Each sprung wheel drive of a warehouse robot slides up and down on two upright guides. Design one guide.

- Two ball bushes, bore 16 mm, run on it end to end, with centres 70 mm apart. Midway through the travel they sit at the middle of the guide, and they move 16 mm either way.
- At the worst bump they push on it with 1,600 N each, in opposite directions.
- Below, it stands on a flat steel pad with a 9 mm hole. Above, it enters a round recess, 16 mm across and 4 mm deep, with a 9 mm hole through its floor. Pad and recess floor are 206 mm apart.
- A stop collar, 7 mm high, is pressed on at the foot.
- The guide must stand square without adjustment, and come out from a drive on the bench.
- 400 a year.

Balls run straight on the surface, so it has to be hard and ground. Bought 16 mm shafting has both already. It comes with annealed ends, which leaves only sawing, facing, chamfering and tapping on the lathe. On the finished rod the soft ends may be 16 long at most, because at full travel a bush comes within 103 − 70 − 16 = 17 of the end. The drill goes 21 deep, but past the soft end it stays in the core, which induction hardening leaves soft; order shafting hardened that way.

The bushes' couple gives 1,600 × 70 / 206 = 544 N at each end. At full travel a bush is about 84 from the far end, so the rod bends with 46 N m. On a section modulus of 402 mm³ that is 114 MPa, low for this steel.

There is no shoulder or reduced spigot. The rod keeps its full 16 to both ends, so each whole end face, 113 mm² around the 9 hole, is clamped flat and sets the rod square. Each end has an M8 thread, 17 deep. The 0.5 chamfers lead the rod into collar, bushes and recess. The length is 206, face to face.

The part in CadQuery (millimetres):

```python
"""Rod. Shafting that is bought with annealed ends, so that they can be tapped. It is clamped by its whole end faces, 113 mm2 each."""

import cadquery as cq

PLATE = 8
FLOOR_Z = 30
LEAD_IN = 0.5
ROD_D = 16
ROD_Z = (FLOOR_Z + PLATE, 240)
ROD_SUNK = 4
ROD_TAPPED = 17


def blind_threads(body, d, pitch, end, depth):
    """Tapped holes, drilled three pitches deeper than the thread."""
    body = body.faces(end).workplane().hole(d, depth)
    return body.faces(end).workplane().hole(d - pitch, depth + 3 * pitch)


ROD_L = ROD_Z[1] + ROD_SUNK - ROD_Z[0]

rod = (
    cq.Workplane("XY")
    .circle(ROD_D / 2)
    .extrude(ROD_L)
    .faces("<Z or >Z")
    .edges()
    .chamfer(LEAD_IN)
)
for end in (">Z", "<Z"):
    rod = blind_threads(rod, 8, 1.25, end, ROD_TAPPED)

result = rod
```
